This plate is the backbone of a small racing quadcopter. Positions are from its centre, x rearward.

- Motors on top at (±45.25, ±45.25): four M2 screws from below on a 9 mm circle, in line with x and y. A 2.8 mm retaining clip and the shaft's end stand up to 0.7 mm below each motor's face.
- Standoffs, 3.8 mm across, at (±27, ±10): M2 from below.
- Control board: M2 on a 20 mm square.
- Battery socket's mount: M2 at x = 27 and 32.5, y = 0. Its skirts, 10.9 mm apart, straddle the plate from x = 31.5 to 35.5.
- Receiver, 11 mm wide, tied on round the plate at x = -34.3.

The battery's holder bears on the underside, so the heads of the board's and socket mount's screws must lie flush. Worst load: 50 N down on one motor with the body held. The propellers blow down over the arms. Make 300 a year.

The 50 N press decides the material and thickness. I mill the plate from 7075-T6 sheet, 2.5 mm thick, as one X with arms 8 mm wide, narrow so that they block little of the propellers' air. The worst section is 27 mm from the centre, 8.9 mm wide with a 37 mm lever: 50 x 37 / (8.9 x 2.5² / 6) is about 200 MPa, well under a yield near 500.

The arms end in 12.6 mm pads, which leave 2 mm of metal outside the motor holes. A 4.2 mm hole clears each shaft's clip. Six holes are countersunk from below for flush heads; 1.35 mm of straight hole remains above each cone.

Front and rear tongues are 10.6 mm wide, which gives the skirts 0.15 mm of play a side. Their wider heads have two 1.5 mm holes each, and the front one keeps the tie from slipping off. Inside corners have at least 1.2 mm radius, so a 2 mm cutter can run round the outline.

The model, in build123d:

```python
"""Bottom plate."""

import math
from build123d import *

M2_CLEAR = 2.2
SUNK_D = 4.5
WHEELBASE = 128
ARM_L = WHEELBASE / 2
ARM_ANGLES = (225, 135, 45, 315)  # front left, front right, rear right, rear left
PLATE_T = 2.5
ARM_W, ARM_ROOT, ARM_NECK = 8, 32.5, 55.5
PAD_W, PAD_R = 12.6, 2.5
WAIST_X, WAIST_Y = 2.3, 13.2
POST_X, POST_Y, LUG_R = 27, 10, 2.9
BODY_X, BODY_Y = POST_X + LUG_R, POST_Y + LUG_R
TONGUE_Y, TONGUE_FRONT, TONGUE_REAR = 5.3, 42, 41
HORN_Y, HORN_L, HORN_HOLE, HORN_INSET = 8.2, 4.4, 1.5, 2.2
CORNER_R = 1.2  # inside corners, for a 2 mm cutter
MOTOR_PCD, MOTOR_RELIEF = 9, 4.2  # 9 mm M2 motor pattern
STACK_SQUARE = 20
TAIL_SCREWS = [(27, 0), (32.5, 0)]  # from below; they take the push and pull of the plug


def polar(radius, angle, across=0.0):
    """A point at radius along the given direction, and so far to the left of it."""
    c, s = math.cos(math.radians(angle)), math.sin(math.radians(angle))
    return radius * c - across * s, radius * s + across * c


def square(x, y):
    return [(-x, -y), (-x, y), (x, y), (x, -y)]


def mirrored(half):
    """The corners of one half, followed by their images across the first axis."""
    return [*half, *((a, -b, *r) for a, b, *r in reversed(half))]


def from_below(places):
    return [Plane((x, y, 0), z_dir=(0, 0, -1)) for x, y in places]


def outline(corners, plane=Plane.XY):
    """A sketch through corners (x, y) or (x, y, radius)."""
    with BuildSketch() as sketch:
        with BuildLine():
            Polyline([c[:2] for c in corners], close=True)
        make_face()
        for x, y, *radius in corners:
            if radius:
                fillet(sketch.vertices().sort_by_distance((x, y, 0))[0], radius[0])
    face = sketch.face()
    return plane * (face if face.normal_at().Z > 0 else -face)


POSTS = square(POST_X, POST_Y)
STACK = square(STACK_SQUARE / 2, STACK_SQUARE / 2)
MOTORS = [polar(ARM_L, angle) for angle in ARM_ANGLES]
MOTOR_HOLES = [polar(MOTOR_PCD / 2, angle) for angle in range(0, 360, 90)]
HORN_HOLES = [(x, side * (HORN_Y - HORN_INSET)) for x in (HORN_INSET - TONGUE_FRONT, TONGUE_REAR - HORN_INSET) for side in (-1, 1)]


def plate_quarter(end):
    """Corners of the bottom plate from its waist, round one arm, to the end of a tongue."""
    arm = [(ARM_ROOT, ARM_W / 2, 15), (ARM_NECK, ARM_W / 2, 2), (ARM_L - PAD_W / 2, PAD_W / 2, PAD_R), (ARM_L + PAD_W / 2, PAD_W / 2, PAD_R)]
    return [
        (WAIST_X, WAIST_Y, 4),
        *((*polar(s, 45, t), r) for s, t, r in mirrored(arm)[:-1]),
        (BODY_Y + ARM_W / math.sqrt(2), BODY_Y, 2),
        (BODY_X, BODY_Y, LUG_R),
        (BODY_X, TONGUE_Y, CORNER_R),
        (end - HORN_L - 0.6, TONGUE_Y, CORNER_R),
        (end - HORN_L + 0.6, HORN_Y, 2),
        (end, HORN_Y, 2.2),
    ]


front = [(-x, y, r) for x, y, r in reversed(plate_quarter(TONGUE_FRONT))]
with BuildPart() as plate:
    extrude(outline(mirrored(front + plate_quarter(TONGUE_REAR))), PLATE_T)
    with Locations(*POSTS):
        Hole(M2_CLEAR / 2)
    with Locations(*from_below([*STACK, *TAIL_SCREWS])):
        CounterSinkHole(M2_CLEAR / 2, SUNK_D / 2, counter_sink_angle=90)
    with Locations(*HORN_HOLES):
        Hole(HORN_HOLE / 2)
    with Locations(*MOTORS):
        Hole(MOTOR_RELIEF / 2)
        with Locations(*MOTOR_HOLES):
            Hole(M2_CLEAR / 2)

result = plate.part
```
